A camera head pans and tilts through two identical 50:1 worm drives, so 200 wheels are needed a year. The steel worm is single-start and right-handed, module 1.5, 18 mm pitch diameter, 4.78 degrees lead angle, at 46.65 mm centres. Measured along the wheel's axis from the worm's axis, the pan bearing's inner ring (40 mm bore) begins at 27 mm, and a 40 mm hollow spindle protrudes 2.8 mm through it. Its end has four M4 threads on a 32 mm circle and a 4 mm pin hole on that circle, midway between two threads. A 21.8 mm slip ring passes through the middle; its 44 mm flange lies on the wheel's far face with two M3 screws on a 36 mm circle. The tilt drive offers a 40 mm flange with the same M4 threads. Torque is 3 N m, 7 N m at peak, at 10 rpm in grease.

A steel worm slides along the teeth, so the wheel is phosphor bronze, which runs against steel without seizing. The blank is turned and the 50 teeth are hobbed at the worm's lead angle. They are straight across, without a throat: contact is narrower, but 7 N m on a 37.6 mm radius is only 186 N. If only a third of the 12 mm face bears it, that bends a tooth at about 76 MPa, and phosphor bronze yields at 130 MPa or more.

A 46 mm hub reaches 27 mm from the teeth's middle and bears on the bearing's inner ring. Its end is recessed 40.04 mm wide and 3 mm deep, which centres the wheel on the spindle. The spindle protrudes 2.8 mm, so the screws clamp the ring and not the recess's floor. The same recess takes the tilt flange.

Four 4.5 mm holes carry the M4 screws, with heads sunk 4.5 mm so that the slip ring's flange lies flat. In the pan drive, a pin in the 4 mm hole takes the torque off the screws. The bore is 22 mm, and two M3 threads hold the slip ring.

CAD program (FreeCAD, mm):

```python
"""Worm wheel. z = 0 in the middle of the teeth. Its screws' heads bear on the bronze, sunk below the face that takes the slip ring."""

import math
import FreeCAD as App
import Part
from FreeCAD import Vector

PITCH = {3: 0.5, 4: 0.7, 5: 0.8, 6: 1.0, 8: 1.25, 10: 1.5}
CLEAR = {3: 3.4, 4: 4.5, 5: 5.5, 6: 6.6, 8: 9.0}
TAP_DRILL = {3: 2.5, 4: 3.3, 5: 4.2, 6: 5.0, 8: 6.8}
MODULE = 1.5
TEETH = 50
WORM_PD = 18
BACKLASH = 0.06
GEAR_FACE, GEAR_HUB, GEAR_BORE, GEAR_PILOT, GEAR_PCD = 12, (46, 21), 22, (40, 3), 32
GEAR_SINK, GEAR_PIN, SLIP_PCD, SLIP_THREAD = (7.6, 4.5), (4, 16), 36, 7  # sunk screw heads, the pin into the spindle, the slip ring's own screws
LEAD_ANGLE = math.degrees(math.asin(MODULE / WORM_PD))
WORM_LEAD = math.pi * MODULE / math.cos(math.radians(LEAD_ANGLE))
GEAR_PD = WORM_LEAD * TEETH / math.pi
AXIS = Vector(0, 0, 1)


def sin(angle):
    return math.sin(math.radians(angle))


def cos(angle):
    return math.cos(math.radians(angle))


def tan(angle):
    return math.tan(math.radians(angle))


def circle(d, count, start=45):
    return [(d / 2 * cos(start + 360 * k / count), d / 2 * sin(start + 360 * k / count)) for k in range(count)]


def lathed(*corners):
    """A solid of revolution about z from (diameter, z) corners."""
    points = [Vector(d / 2, 0, z) for d, z in corners]
    return Part.Face(Part.makePolygon(points + points[:1])).revolve(Vector(0, 0, 0), AXIS, 360)


def tapped(d, depth):
    """A blind thread going up from z = 0, with the tap drill three pitches deeper."""
    core, floor = TAP_DRILL[d], depth + 3 * PITCH[d]
    return lathed((0, 0), (d, 0), (d, depth), (core, depth), (core, floor), (0, floor + core / 2 / tan(59)))


def gear_outline():
    """Involute teeth, the first on +x."""
    pressure = math.atan(tan(20) / cos(LEAD_ANGLE))
    base, involute = GEAR_PD / 2 * math.cos(pressure), lambda a: math.tan(a) - a
    radii = [GEAR_PD / 2 + MODULE * k for k in (-1.25, -0.1, 1)]
    halves = [math.degrees((WORM_LEAD / 2 - BACKLASH) / GEAR_PD + involute(pressure) - involute(math.acos(base / r))) for r in radii]

    def flank(n, side):
        angles = [360 * n / TEETH + side * half for half in halves]
        return [Vector(r * cos(a), r * sin(a), 0) for r, a in zip(radii, angles)]

    edges = []
    for k in range(TEETH):
        rise, fall, following = flank(k, -1), flank(k, 1), flank((k + 1) % TEETH, -1)
        edges += [
            Part.Arc(*rise).toShape(),
            Part.LineSegment(rise[-1], fall[-1]).toShape(),
            Part.Arc(*reversed(fall)).toShape(),
            Part.LineSegment(fall[0], following[0]).toShape(),
        ]
    return Part.Wire(edges)


GEAR_TOP, SLIP_SCREWS = GEAR_FACE / 2 + GEAR_HUB[1], circle(SLIP_PCD, 2, 0)
GEAR_PROFILE = [(GEAR_HUB[0], GEAR_FACE / 2), (GEAR_HUB[0], GEAR_TOP), (GEAR_PILOT[0] + 0.84, GEAR_TOP), (GEAR_PILOT[0] + 0.04, GEAR_TOP - 0.4),
                (GEAR_PILOT[0] + 0.04, GEAR_TOP - GEAR_PILOT[1]), (GEAR_BORE, GEAR_TOP - GEAR_PILOT[1])]

twist, seat = math.degrees(GEAR_FACE * tan(LEAD_ANGLE) / (GEAR_PD / 2)), GEAR_TOP - GEAR_PILOT[1]
teeth = gear_outline()
sections = [teeth.rotated(Vector(0, 0, 0), AXIS, s * twist / 2).translated(Vector(0, 0, s * GEAR_FACE / 2)) for s in (-1, 1)]
part = Part.makeLoft(sections, True, True)
part = part.cut(Part.makeCylinder(GEAR_BORE / 2, GEAR_FACE, Vector(0, 0, -GEAR_FACE / 2)))
part = part.fuse(lathed((GEAR_BORE, GEAR_FACE / 2), *GEAR_PROFILE))

down = Vector(0, 0, -1)
holes = [Part.makeCylinder(CLEAR[4] / 2, GEAR_TOP + GEAR_FACE, Vector(x, y, seat), down) for x, y in circle(GEAR_PCD, 4)]
holes.append(Part.makeCylinder(GEAR_PIN[0] / 2, GEAR_TOP + GEAR_FACE, Vector(0, GEAR_PCD / 2, seat), down))
holes += [Part.makeCylinder(GEAR_SINK[0] / 2, GEAR_SINK[1], Vector(x, y, -GEAR_FACE / 2)) for x, y in circle(GEAR_PCD, 4)]
holes += [tapped(3, SLIP_THREAD).translated(Vector(x, y, -GEAR_FACE / 2)) for x, y in SLIP_SCREWS]
for hole in holes:
    part = part.cut(hole)

result = part
Part.show(result)
```
